We need a guard for the live upper end of the busbar run in a 415 V wall-mounted distribution board. Measure from the steel tray's front face, the run's centre line and its upper end. The run's housing is 130 mm wide, 36.5 high and open at this end. Three copper bars, 20 wide, lie at 0 and ±35, from 18 to 23 above the tray, and stop 1 mm inside. Behind each is an air channel 14 wide and 7 deep, whose warm air must get out at the front. The tray goes on 20 mm past the run and has M4 threads at ±72, 7 mm past it. The inner cover is 52.8 above the tray. Neither a hand nor a dropped M4 screw may reach the bars. Keep 5.5 mm of air round them. It works indoors, at about 52 °C inside the case, and carries no load beyond a touch. 3,000 a year.

A hand must not get past this guard, but air must. It is injection moulded in flame-retardant polycarbonate, because it stands close to live copper. The hood matches the housing at 130 x 36.5 and has 2.5 mm walls. Its length of 14 mm fits on the tray and leaves about 12 mm between the bar ends and the end wall.

Three slots of 28 x 2.4 in the front let the air out. An M4 screw cannot fall through them, and a wire pushed straight in passes 6.8 mm beyond the bar ends, though a thin one held at a slant could reach them. Each slot has about 66 mm² against the channel's 14 x 7 = 98, so it throttles the flow a little.

An ear on each side takes an M4 screw in a 4.8 mm hole. Everything draws toward the front, so the mould needs no slides. The walls have 1 degree of draft. The open side leans back 3 degrees, so that core and cavity close there without rubbing. That leaves a gap of about 2 mm at the top of the housing.

The model, in CadQuery:

```python
"""End cap."""

import cadquery as cq

WALL = 2.5
CORNER_R = WALL / 2
BUS_W = 130
PHASE_PITCH = 35
PHASES = (-PHASE_PITCH, 0, PHASE_PITCH)
COVER_TOP = 36.5
END_CAP_L = 14
EAR = 14


def drafted(width, length, height, y, draft=1):
    """A block that narrows from z = 0 to its height."""
    return cq.Workplane("XY", origin=(0, y, 0)).rect(width, length).extrude(height, taper=draft)


def hood_block(width, start, end, height, inset):
    """The outside of a hood or, inset by a wall, its inside. The open side leans back."""
    block = drafted(width - 2 * inset, 4 * end, height - inset, -end - inset)
    block = block.edges("not <Z").fillet(CORNER_R + WALL - inset)
    return block.intersect(drafted(2 * width, 4 * end, height, start + 2 * end, draft=3))


def hood(width, start, end, height):
    """A moulded hood on two ears, open at y = start and shut at y = end."""
    ears = (
        cq.Workplane("XY", origin=(0, end / 2, 0))
        .rect(width + 2 * EAR, 12)
        .extrude(WALL)
        .edges("|Z")
        .fillet(3)
        .faces(">Z")
        .workplane()
        .rarray(width + EAR, 1, 2, 1)
        .hole(4.8)
    )
    # the roots of the ears, where they meet the hood
    roots = cq.selectors.BoxSelector(
        (-width / 2 - 1, start, WALL - 0.1), (width / 2 + 1, end, WALL + 0.1)
    )
    return (
        hood_block(width, start, end, height, 0)
        .union(ears)
        .edges(roots)
        .fillet(CORNER_R)
        .cut(hood_block(width, start, end, height, WALL))
    )


# the channels' air leaves here
slots = (
    cq.Workplane("XY")
    .workplane(offset=COVER_TOP)
    .pushPoints([(x, END_CAP_L / 2) for x in PHASES])
    .slot2D(28, 2.4)
    .extrude(-WALL)
)

result = hood(BUS_W, 0, END_CAP_L, COVER_TOP).cut(slots)
```
